To read a robot joint's output angle, a magnetic disc of 30 × 15.5 × 1.5 mm has to be fixed to a slow tube, 7.97 mm across, that ends forwards in a shoulder 8.97 mm wide. From that shoulder, rearwards positive, the disc's magnetised face looks forwards at 0.6 mm towards a sensor at 0.3 mm; the sensor's board lies at -0.7 mm and another board at 4.3 mm. The disc turns at 30 rpm, carries no load beyond its own 5 g, and is never taken off the tube. Quantity: 1,200 a year.

With no load and no need to come apart, bonding is enough, and the piece can be a plain turned bush of 6061-T6. Bore and disc seat are cut in one chucking so that the disc runs true.

The 8 mm bore slides on the tube with 0.03 mm of play for the adhesive. The front end stops on the tube's shoulder, and this fixes the height without a gauge. From there a 15.45 mm rim runs 2.1 mm back and centres the disc. An 18 mm flange, 0.8 thick, backs the disc's rear face and puts the magnetised face at 0.6 mm, which gives the 0.3 mm sensing gap.

The whole bush is 2.9 mm long. That keeps 0.7 mm from the board in front and 1.4 mm from the one behind.

CAD program (OpenSCAD, mm):

```openscad
// Output encoder hub. Z rises rearwards from the joint's output end, so the tube's shoulder lies at z = 55.7.

$fn = 96;

PILOT_PLAY = 0.05;       // on the diameter, between the rim and the disc bonded to it
LEAD_IN = 0.3;
BREAK = 0.15;
TUBE_END_D = 8;
Z_LEDGE = 54;
DISC_BORE_D = 15.5;
DISC_T = 1.5;
SENSOR_H = 1;
SENSOR_GAP = 0.3;
HUB_FLANGE_D = 18;
HUB_FLANGE_T = 0.8;
HUB_PROUD = 0.6;
SENSOR_BOARD_T = 1;
Z_SENSOR_TOP = Z_LEDGE + SENSOR_BOARD_T;

Z_OUTPUT_DISC = Z_SENSOR_TOP + SENSOR_H + SENSOR_GAP;
Z_TUBE_STEP = Z_OUTPUT_DISC - HUB_PROUD;
HUB_RIM_D = DISC_BORE_D - PILOT_PLAY;
Z_DISC_BACK = Z_OUTPUT_DISC + DISC_T;
Z_HUB_BACK = Z_DISC_BACK + HUB_FLANGE_T;

module half_section() {
    polygon([
        // outside, rising
        [HUB_RIM_D / 2 - LEAD_IN, Z_TUBE_STEP],
        [HUB_RIM_D / 2, Z_TUBE_STEP + LEAD_IN],
        [HUB_RIM_D / 2, Z_DISC_BACK],
        [HUB_FLANGE_D / 2, Z_DISC_BACK],
        [HUB_FLANGE_D / 2, Z_HUB_BACK - BREAK],
        [HUB_FLANGE_D / 2 - BREAK, Z_HUB_BACK],
        // bore, falling
        [TUBE_END_D / 2 + BREAK, Z_HUB_BACK],
        [TUBE_END_D / 2, Z_HUB_BACK - BREAK],
        [TUBE_END_D / 2, Z_TUBE_STEP + BREAK],
        [TUBE_END_D / 2 + BREAK, Z_TUBE_STEP]
    ]);
}

module hub() {
    rotate_extrude() half_section();
}

hub();
```
